Under a flat plastic sensor block, dust must be kept out of an opening in an aluminium housing. The block stands on a step, 18 mm long from an upright wall to the housing's rear edge. The seat in the step is 0.7 mm deep with a flat floor 19 mm wide. The opening runs along the middle of the seat, about 8 mm wide, from the wall to 16 mm out. A moving steel piece comes up through it to 0.2 mm above the seat's floor, and normally reaches 14.5 mm from the wall, or 1.2 mm more if the stroke overruns. One screw pulls the block onto the wall, and the block is held down meanwhile, so the seal must need little force. The yearly need is 1,000.

Little force on a dry joint suggests soft closed-cell foam. At 1 mm thick in a 0.7 mm seat it is squeezed by 30%, and the block still rests on metal.

The shape is a U, 19 by 18 mm, with its open end at the wall. Each leg is 4.5 mm wide and butts on the wall. The window is 10 mm wide and 16 mm long, as long as the opening. At the full overrun the moving piece reaches 14.5 + 1.2 = 15.7 mm, so it clears the foam by 0.3 mm there, and by 1.5 mm at its normal stop. A 15 mm window would clear the normal stop by 0.5 mm, but at the full overrun the piece would pass its end by 0.7 mm and could brush the foam. The bridge behind the window is 2 mm wide, and all of it seals on the floor. That is the narrowest part of the seal.

The gasket is cut from self-adhesive strip with a steel-rule die, a cheap tool at this volume. All corners have a 1 mm radius. The adhesive back keeps the foam in place while the block is fitted.

The part in build123d (millimetres):

```python
"""Block gasket."""

from build123d import *

STEP = 18
GASKET_W = 19
GASKET_T = 1
GASKET_WINDOW, GASKET_R = (16, 10), 1  # the window clears the moving piece by 0.3 at its full overrun
GASKET_OUTLINE = [
    (0, GASKET_WINDOW[1] / 2), (0, GASKET_W / 2), (-STEP, GASKET_W / 2), (-STEP, -GASKET_W / 2), (0, -GASKET_W / 2),
    (0, -GASKET_WINDOW[1] / 2), (-GASKET_WINDOW[0], -GASKET_WINDOW[1] / 2), (-GASKET_WINDOW[0], GASKET_WINDOW[1] / 2)]

# Closed-cell foam with an adhesive back; its legs butt on the step's wall
with BuildPart() as gasket:
    with BuildSketch() as plan:
        Polygon(*GASKET_OUTLINE, align=None)
        fillet(plan.vertices(), GASKET_R)
    extrude(amount=GASKET_T)

result = gasket.part
```
